Front support for a small bedside robot that leans back 5 degrees. It should grip the table, and at worst takes a 100 N slap alone.

Datum: the flat underside of the chin, at the seam between front cover and rear shell. At the seam the table lies 1.7 mm below the chin, and toward the rear it rises at 5 degrees to the housing's axis, which runs square to the seam. Behind the seam the chin rises too, by 0.6 mm in 9.5 mm, and the inside of its wall by 0.6 mm in 7.2 mm.

The rear shell's wall is 2.3 mm thick here. Two notches open to the seam, each 14 mm wide and 3.3 mm deep toward the rear, centred 11 mm left and right of the middle. The front cover goes on afterwards and closes them. No glue, please, since service has to change this part.

It must also hide two moulding gate marks in the middle of the seam: 10 mm wide and 0.6 mm ahead of it, 6 mm wide and 1.2 mm behind. One per robot, 20,000 a year.

Grip and replacement without glue suggest one rubber moulding that slides into the notches; I choose EPDM.

Two tongues, 14.4 mm long, squeeze into the 14 mm notches. Their heads lie on the wall inside and lap it by 1.1 mm at the ends and the rear. The neck is 2.2 mm high for a 2.3 mm wall, so the rubber stays lightly clamped. The pad is drawn flat, 0.3 mm below the rising chin at its rear edge; the wall lifts the heads there, and they draw the soft pad up after them. A 0.6 mm chamfer under each head's rear edge leads it in, and the front cover then shuts the foot in.

Outside, a pad of 44 × 6.3 mm and 0.9 mm thick reaches 1.9 mm ahead of the seam and 4.4 mm behind, which covers both gate marks. Only a narrower tread, 42 × 3 mm, touches the table. It is cut at 5 degrees so that it lies flat. Under 100 N it carries 100 / 126 = 0.8 MPa. The mould opens in the direction in which the tongues slide, parting along the middle of the tread.

The part in build123d (millimetres):

```python
"""Foot. A pad under the chin, its tread cut to the lean.

Drawn with the housing upright: the origin lies at the seam on the housing's axis, 55.3 above the chin's underside; y runs to the rear, z up.
"""

from build123d import *

RUBBER_GRIP = 0.4
LEAN, SOLE_Z = 5, -57  # it leans back on its foot and its two legs
R = 57.5
FACE_OUTSIDE = [(-2.7, 41.6, 28.8, 34.4, 41.7, 6, 6), (-10.4, 51.1, 49.3, 47.8, 51.2, 15, 16), (-11.1, 52.9, 51.3, 49.9, 53.6, 16, 17),
                (-10.6, 54.9, 53.3, 51.9, 57.3, 18.3, 17), (-8.8, 56.1, 54.5, 53.5, 61.7, 20, 17), (-4.7, 57, 55.4, 54.9, 65.7, 21.4, 17),
                (0, R, 56, 55.3, 67.4, 22, 17)]
CHIN_Z = -FACE_OUTSIDE[-1][3]
FOOT_L, FOOT_FRONT_Y, FOOT_BACK_Y, FOOT_T, TREAD_L, TREAD_W = 44, -1.9, 4.4, 0.9, 42, 3
TONGUE_X, TONGUE_L, TONGUE_W, TONGUE_H, HEAD_LAP, HEAD_H = 11, 14, 3.3, 2.2, 1.1, 1.5
SIDES = (1, -1)
STAND = Rot(-LEAN, 0, 0) * Pos(0, 0, -SOLE_Z)

pad_y = (FOOT_FRONT_Y + FOOT_BACK_Y) / 2
with BuildPart() as foot:
    with BuildSketch(Plane.XY.offset(CHIN_Z)):
        with Locations((0, pad_y)):
            RectangleRounded(FOOT_L, FOOT_BACK_Y - FOOT_FRONT_Y, 0.6)
    extrude(amount=-FOOT_T)
    with BuildSketch(Plane.XY.offset(CHIN_Z - FOOT_T)):
        with Locations((0, FOOT_FRONT_Y + 0.7 + TREAD_W / 2)):
            RectangleRounded(TREAD_L, TREAD_W, 0.6)
    extrude(amount=-2)
    split(bisect_by=Plane(STAND.inverse()))
    with Locations(*[(s * TONGUE_X, 0, CHIN_Z) for s in SIDES]):  # two tongues slide into the shell's notches; their heads lie on the wall inside
        Box(TONGUE_L + RUBBER_GRIP, TONGUE_W, TONGUE_H, align=(Align.CENTER, Align.MIN, Align.MIN))
        with Locations((0, 0, TONGUE_H)):
            Box(TONGUE_L + 2 * HEAD_LAP, TONGUE_W + HEAD_LAP, HEAD_H, align=(Align.CENTER, Align.MIN, Align.MIN))
    chamfer(foot.edges().filter_by(Axis.X).group_by(Axis.Y)[-1].filter_by_position(Axis.Z, CHIN_Z + 1, CHIN_Z + TONGUE_H + 0.1), 0.6)

result = foot.part
```
